Inside a riveted battery fuse, a copper link carries the current and melts on a fault. This plate lies between the link and an organic outer plate, one on each side, and forms the arc chamber's walls.
- **Link:** its melting strip is 1.5 mm wide and 28 mm long, centred on the plate along x. Open slots 3 mm wide run beside it. Copper at the strip's ends may reach 460 °C on a long overload.
- **Outer plate:** 36.6 x 22.2 mm with 0.5 mm corners, and a round-ended window of 12.2 x 8.2 mm at the centre, to be kept clear. A pane 32 mm long covers the window and has to be held in at its rim.
- **Rivets:** four, 2.3 mm, at (±10.8, ±7.1). Link and outer plate have 2.4 mm holes and take the sideways load.
- **Room:** up to 2 mm thick.
- **Arc:** must not burn or track.
- **Quantity:** 400,000 a year.

Rigid mica board bears about 500 °C and neither burns nor tracks, so it can touch the hot copper and face the arc. It is punched in a hardened punch-and-die set as one flat outline, 36.6 x 22.2 mm to match the outer plate. A steel-rule die would be cheaper, but its wedge edge tends to split rigid board, and its usual ±0.25 mm or so would use up the play at the rivets.

The opening repeats the 12.2 x 8.2 mm window, then runs on as a channel 28 x 4 mm over the whole melting strip. That leaves 1.25 mm beside the strip, so the arc has open space as it burns back to the roots. Beyond the channel, the board covers the rest of the link's side slots. It also overlaps the pane by 2 mm at the ends and so shuts it in.

At 1.2 mm thick it holds the outer plate and pane off the copper, within the 2 mm allowed. The rivet holes are 2.6 mm: with 0.15 mm of play all round, against 0.05 in the neighbours, the rivets meet copper and laminate before they can bear on the brittle board.

CAD program (FreeCAD, mm):

```python
"""Inner plate."""

import FreeCAD as App
import Part
from FreeCAD import Vector

ELEMENT_L = 28
BODY_L = 36.6
BODY_W = 22.2
BODY_R = 0.5
WINDOW_L, WINDOW_W = 12.2, 8.2
RIVET_DX = 21.6
RIVET_DY = 14.2
INNER_T, INNER_HOLE_D = 1.2, 2.6
CHANNEL_W = 4  # carries the chamber on to the element's roots
RIVETS = [(sx * RIVET_DX / 2, sy * RIVET_DY / 2) for sx, sy in ((-1, -1), (-1, 1), (1, 1), (1, -1))]


def slot(length, width, height):
    r = width / 2
    x = length / 2 - r
    edges = [
        Part.LineSegment(Vector(-x, -r, 0), Vector(x, -r, 0)).toShape(),
        Part.Arc(Vector(x, -r, 0), Vector(x + r, 0, 0), Vector(x, r, 0)).toShape(),
        Part.LineSegment(Vector(x, r, 0), Vector(-x, r, 0)).toShape(),
        Part.Arc(Vector(-x, r, 0), Vector(-x - r, 0, 0), Vector(-x, -r, 0)).toShape(),
    ]
    return Part.Face(Part.Wire(edges)).extrude(Vector(0, 0, height))


def plate(thickness, hole_d):
    body = Part.makeBox(BODY_L, BODY_W, thickness, Vector(-BODY_L / 2, -BODY_W / 2, 0))
    corners = [e for e in body.Edges if e.BoundBox.ZLength > thickness / 2]
    body = body.makeFillet(BODY_R, corners)
    body = body.cut(slot(WINDOW_L, WINDOW_W, thickness))
    for x, y in RIVETS:
        body = body.cut(Part.makeCylinder(hole_d / 2, thickness, Vector(x, y, 0)))
    return body


inner = plate(INNER_T, INNER_HOLE_D)
inner = inner.cut(slot(ELEMENT_L, CHANNEL_W, INNER_T))

result = inner
Part.show(result)
```
